One skin of a simulator's display dome is yours: the lower starboard side. The dome is a sphere of 3185 mm radius outside; 90° from the nose it runs on aft as a cylinder. Datum is the sphere's centre.

Your skin goes from a seam 58° off the nose to one 1340 mm aft of the centre, and from 2210 mm below the centre up to its height. Leave 2 mm to each seam's middle. Ribs will be fixed inside along the upright seams. As far aft as the suction reaches, two flat rings will be welded inside as well, one along the top seam and one 2160 mm below the centre. A lifting tab needs two M10 bolts, 111 mm aft of the centre, 25 and 72 mm below the top seam.

The space behind is held at 17 mbar of suction, from the forward seam to 520 mm aft of the centre. It must be light and smooth, as it shows. We have no laminators, our sheet is at most 2 m wide, and our large tools are cut in flat strakes. 40 a year.

A double curve of about 7 m², without laminators, means pressed sheet. I use aluminium 5052, which draws and welds well, 4 mm thick: about 77 kg. The blank is wider than 2 m, so it is butt-welded first, then pressed, trimmed and pierced.

Suction is the load to check, and the cylindrical part is the weaker one. Held round at both ends, and taken as loaded over its whole length, it would buckle at 0.92 × 70,000 × (4 / 3185)^2.5 × 3185 / 1340 = 0.0086 MPa. That is five times the suction of 0.0017 MPa, which leaves room for dents and weld marks.

The die's strakes span 1.5° each. Their flats leave the true arc by 3185 × (1 − cos 0.75°) = 0.27 mm, which I accept on a painted skin of this size.

The upright edges and the top stop 2 mm short of the seams' middles, so each joint is an even 4 mm gap. The tab's two holes are 11 mm. There are no flanges, since the ribs and the upper ring inside do the joining.

CAD program (CadQuery, mm):

```python
"""Starboard bowl. The sphere's centre lies at (-940, 0, 5660); the nose points to -x, starboard is +y, and z is up."""

import math
import cadquery as cq

SKIN, SEAM = 4, 4
DOME_X, DOME_Z, DOME_R, DOME_LOW, DOME_SEAM = -940, 5660, 3185, 3450, 58
BOWL_FACET = 1.5  # degrees: the largest dies are cut in strakes that keep within 0.3 of the arcs
EAR_X = 400
TAB = 92
TAB_BOLTS = (-72, -25)
CLEAR = {3: 3.4, 4: 4.5, 5: 5.5, 6: 6.6, 8: 9, 10: 11, 12: 13.5, 16: 17.5, 20: 22, 24: 26}


def sin(degrees):
    return math.sin(math.radians(degrees))


def cos(degrees):
    return math.cos(math.radians(degrees))


def tan(degrees):
    return math.tan(math.radians(degrees))


FAR = 6000  # beyond every skin


def bowl_points(d):
    """The bowl's strakes from the bottom up to the widest line, d inside its outer face."""
    r = DOME_R - d
    return [(r * cos(k * BOWL_FACET), DOME_Z - r * sin(k * BOWL_FACET)) for k in range(int(48 / BOWL_FACET), -1, -1)]


def seam_line(gap, reach=FAR):
    """Two points of the starboard seam's plan, moved aft by a gap."""
    return [
        (DOME_X - r * cos(DOME_SEAM) + gap * sin(DOME_SEAM), r * sin(DOME_SEAM) + gap * cos(DOME_SEAM))
        for r in (500, reach)
    ]


SIDE_PLAN = [*seam_line(SEAM / 2), (EAR_X - SEAM / 2, FAR), (EAR_X - SEAM / 2, seam_line(SEAM / 2)[0][1])]
BOWL_Z = (DOME_LOW, DOME_Z - SEAM / 2)

# z points outboard through the lifting tab, y is up, and the origin is on the dome's widest line
TAB_PLANE = cq.Plane(
    origin=(DOME_X + DOME_R * tan(TAB - 90), DOME_R, DOME_Z),
    xDir=(-1, 0, 0),
    normal=(0, 1, -tan(BOWL_FACET / 2)),
)

# The skin: a quarter of a bowl, carried aft along x
section = [*bowl_points(0), *reversed(bowl_points(SKIN))]
round_skin = (
    cq.Workplane("YZ", origin=(DOME_X, 0, 0))
    .polyline(section)
    .close()
    .revolve(90, (0, 0, 0), (0, 1, 0))
)
straight_skin = (
    cq.Workplane("YZ", origin=(DOME_X, 0, 0))
    .polyline(section)
    .close()
    .extrude(EAR_X + 100 - DOME_X)
)

panel = (
    cq.Workplane("XY", origin=(0, 0, BOWL_Z[0]))
    .polyline(SIDE_PLAN)
    .close()
    .extrude(BOWL_Z[1] - BOWL_Z[0])
)

tab_holes = (
    cq.Workplane(TAB_PLANE)
    .pushPoints([(0, z) for z in TAB_BOLTS])
    .circle(CLEAR[10] / 2)
    .extrude(-20)
)

result = round_skin.union(straight_skin).intersect(panel).cut(tab_holes)
```
